- This part turns a screw's push into a pull on a violin string. Sizes are in mm from the pivot axis, x toward the bridge, z up.
- Pivot pin: 1.73 diameter, crosswise.
- Housing: a channel 2.4 wide, open below. Its roof falls from z = 2.05 at x = -3.5 to z = 1.1 at x = -24.3; forward of x = -3.5 a bevel lifts it to z = 2.3 at x = -2.5, and ahead of that it is open above.
- Screw: vertical at x = -21.3, with a domed tip (R3, 1.2 across). The tip travels from z = 0.9 down to -4.4.
- String: up to 0.8 thick with a 2 mm ball, pulling forward at 90 N. The ball must move at least 1.5.
- Tailpiece: its front edge is at x = -6.3, between z = 2.6 and 7.6. Nothing may touch it.
- Light, sweat-proof, and kind to the string. The shop has no high-strength alloys.
- Yearly need: 4,000.

With 5.3 mm of screw stroke on a 21.3 mm arm, 1.5 mm at the ball needs a string arm of just over 6 mm. I use 7.5 mm, which gives about 1.8 mm and puts 32 N on the screw.

The piece is milled from titanium grade 2, from both sides. It is 2.3 mm thick in the channel, for 0.1 mm of side play, and flares to 3.2 mm at the top, so that each prong beside the 1.0 mm slot is 1.1 mm wide. A hollow behind the slot seats the ball. The slot's lips and the front edges are chamfered for the string.

The long arm deepens toward the throat, where bending is greatest: 3.5 mm deep, about 120 MPa in plain bending against a yield of 275. The R2.4 curve raises the peak, to be tested.

The screw's pocket has a flat floor tilted 8°, nearly square to the screw at mid-stroke, which limits the side push on the tip.

The model, in FreeCAD:

```python
"""Lever, origin on the pivot axis.

Drawn level; in the housing its rear end is swung 1.2 to 15.5 degrees down from here, clear of the roof.
"""

import FreeCAD as App
import Part
from FreeCAD import Vector
from math import cos, radians, sin, sqrt, tan

LEVER_T, FORK_T = 2.3, 3.2
FLARE_LOW, FLARE_HIGH = 5.2, 7.3
ARM_L, ARM_TOP = 24.2, 1.6
ARM_ROOT = 2.0  # the arm's top rises to the throat, where it is bent most
ARM_BELLY, ARM_TAPER = 1.75, 3.7  # the underside: below the pivot, and degrees that it rises toward the rear
HEEL_R, ARM_EDGE = 1.6, 0.15
LEVER_FRONT = 2.0
ELBOW_R = 2.0
LEVER_H = 11.0
CROWN_R, PRONG_R, PRONG_ARC = 3.2, 0.5, 145
CUSP_X, CUSP_Z = -1.4, 5.5  # lower lip of the hollow that seats the ball
THROAT_R = 2.4
LEVER_EDGE, BEVEL_ARC = 0.3, 105
SLOT_W = 1.0  # passes strings to 0.8 mm, holds the standard 2 mm ball end
STRING_Z = 8.0  # the drilled end of the slot
STRING_MOUTH_D, SLOT_EDGE = 1.5, 0.2
TRACK_L, TRACK_W, TRACK_R = 1.2, 1.6, 4.0  # pocket for the screw's tip
TRACK_X, TRACK_Z = -21.5, 1.4  # the middle of its floor
TRACK_TILT = 8  # the floor is square to the screw at mid-stroke, so it hardly pushes the tip aside
PIVOT_HOLE = 1.8
CROWN_X, CROWN_Z = LEVER_FRONT - CROWN_R, LEVER_H - CROWN_R
CROWN_AXIS = Vector(CROWN_X, 0, CROWN_Z), Vector(0, -1, 0)
MIRROR_XZ = Vector(0, 0, 0), Vector(0, 1, 0)


def underside(x):
    """Height of a tapered underside over the pivot, at x ahead of the pivot."""
    return -ARM_BELLY - x * tan(radians(ARM_TAPER))


def arc_point(x, z, r, angle):
    return Vector(x + r * cos(radians(angle)), 0, z + r * sin(radians(angle)))


def arc(start, middle, end):
    return Part.Arc(start, middle, end).toShape()


def extrude_both(wire, vector):
    """Extrude a closed wire by the vector to each side."""
    return Part.Face(wire).translated(vector * -1).extrude(vector * 2)


def fillet_at(solid, radius, point):
    """Fillet the edge whose middle is nearest to the point."""
    edge = min(solid.Edges, key=lambda e: e.CenterOfMass.distanceToPoint(point))
    return solid.makeFillet(radius, [edge])


def lever_blank():
    heel, elbow = (Vector(x, 0, underside(x)) for x in (-ARM_L, LEVER_FRONT))
    throat_x = CUSP_X - sqrt(THROAT_R**2 - (CUSP_Z - ARM_ROOT - THROAT_R) ** 2)
    throat = Vector(throat_x, 0, ARM_ROOT)
    prong = (CROWN_X, LEVER_H - PRONG_R, PRONG_R)
    crown_foot = Vector(LEVER_FRONT, 0, CROWN_Z)
    crown_top = Vector(CROWN_X, 0, LEVER_H)
    prong_end = arc_point(*prong, 90 + PRONG_ARC)
    cusp = Vector(CUSP_X, 0, CUSP_Z)

    # the ball's hollow, tangent to the prong
    normal = arc_point(0, 0, 1, 90 + PRONG_ARC)
    chord = cusp - prong_end
    hollow_r = chord.dot(chord) / (2 * chord.dot(normal))
    hollow_front = prong_end + normal * hollow_r + Vector(hollow_r, 0, 0)

    outline = Part.Wire([
        Part.makePolygon([throat, Vector(-ARM_L, 0, ARM_TOP), heel, elbow, crown_foot]),
        arc(crown_foot, arc_point(CROWN_X, CROWN_Z, CROWN_R, 45), crown_top),
        arc(crown_top, arc_point(*prong, 90 + PRONG_ARC / 2), prong_end),
        arc(prong_end, hollow_front, cusp),
        arc(cusp, arc_point(throat_x, ARM_ROOT + THROAT_R, THROAT_R, -45), throat),
    ])
    blank = extrude_both(outline, Vector(0, FORK_T / 2, 0))
    blank = fillet_at(blank, HEEL_R, heel)
    return fillet_at(blank, ELBOW_R, elbow)


def front_bevel():
    """The chamfer that runs up one front edge of the lever and over its crown."""
    triangle = [(-2 * LEVER_EDGE, LEVER_EDGE), (LEVER_EDGE, -2 * LEVER_EDGE), (LEVER_EDGE, LEVER_EDGE)]
    sections = [
        Part.makePolygon([Vector(LEVER_FRONT + x, t / 2 + y, z) for x, y in triangle + triangle[:1]])
        for z, t in ((-ELBOW_R, LEVER_T), (FLARE_LOW, LEVER_T), (FLARE_HIGH, FORK_T), (CROWN_Z, FORK_T))
    ]
    over_crown = Part.Face(sections[-1]).revolve(*CROWN_AXIS, BEVEL_ARC)
    return Part.makeLoft(sections, True, True).fuse(over_crown).removeSplitter()


bevel = front_bevel()

# thin in the channel, flaring to the fork
flank = extrude_both(
    Part.makePolygon([
        Vector(0, LEVER_T / 2, -ARM_L),
        Vector(0, FORK_T, -ARM_L),
        Vector(0, FORK_T, FLARE_HIGH),
        Vector(0, FORK_T / 2, FLARE_HIGH),
        Vector(0, LEVER_T / 2, FLARE_LOW),
        Vector(0, LEVER_T / 2, -ARM_L),
    ]),
    Vector(ARM_L, 0, 0),
)
lever = lever_blank().cut(flank).cut(flank.mirror(*MIRROR_XZ)).removeSplitter()
arm_edges = [
    edge
    for edge in lever.Edges
    if abs(edge.CenterOfMass.y) > LEVER_T / 4 and edge.CenterOfMass.z < ARM_ROOT
]
lever = lever.makeChamfer(ARM_EDGE, arm_edges)
lever = lever.cut(bevel).cut(bevel.mirror(*MIRROR_XZ))

# pivot hole and the track for the screw's tip
lever = lever.cut(Part.makeCylinder(PIVOT_HOLE / 2, 2 * FORK_T, Vector(0, -FORK_T, 0), Vector(0, 1, 0)))
track_rear, track_front = Vector(-TRACK_L / 2, 0, 0), Vector(TRACK_L / 2, 0, 0)
track_rear_top = Vector(-TRACK_L / 2 - TRACK_R, 0, TRACK_R)
track_front_top = Vector(TRACK_L / 2 + TRACK_R, 0, TRACK_R)
track = extrude_both(
    Part.Wire([
        arc(track_rear_top, arc_point(-TRACK_L / 2, TRACK_R, TRACK_R, 225), track_rear),
        Part.LineSegment(track_rear, track_front).toShape(),
        arc(track_front, arc_point(TRACK_L / 2, TRACK_R, TRACK_R, 315), track_front_top),
        Part.LineSegment(track_front_top, track_rear_top).toShape(),
    ]),
    Vector(0, TRACK_W / 2, 0),
)
track = track.rotated(Vector(0, 0, 0), Vector(0, 1, 0), TRACK_TILT).translated(Vector(TRACK_X, 0, TRACK_Z))
lever = lever.cut(track)

# string slot, ending in a countersunk hole, with chamfered lips
mouth = Vector(LEVER_FRONT, 0, STRING_Z), Vector(-1, 0, 0)
lever = lever.cut(Part.makeCylinder(SLOT_W / 2, CROWN_R, *mouth))
lever = lever.cut(Part.makeCone(STRING_MOUTH_D / 2, 0, STRING_MOUTH_D / 2, *mouth))
slot = Part.makeBox(LEVER_H, SLOT_W, LEVER_H, Vector(-LEVER_H / 2, -SLOT_W / 2, STRING_Z))
lips = Part.Face(
    Part.makePolygon([
        Vector(LEVER_FRONT - SLOT_W / 2 - SLOT_EDGE, 0, CROWN_Z),
        Vector(LEVER_FRONT + SLOT_EDGE, -SLOT_W / 2 - 2 * SLOT_EDGE, CROWN_Z),
        Vector(LEVER_FRONT + SLOT_EDGE, SLOT_W / 2 + 2 * SLOT_EDGE, CROWN_Z),
        Vector(LEVER_FRONT - SLOT_W / 2 - SLOT_EDGE, 0, CROWN_Z),
    ])
).revolve(*CROWN_AXIS, BEVEL_ARC)
result = lever.cut(slot).cut(lips).removeSplitter()
Part.show(result)
```
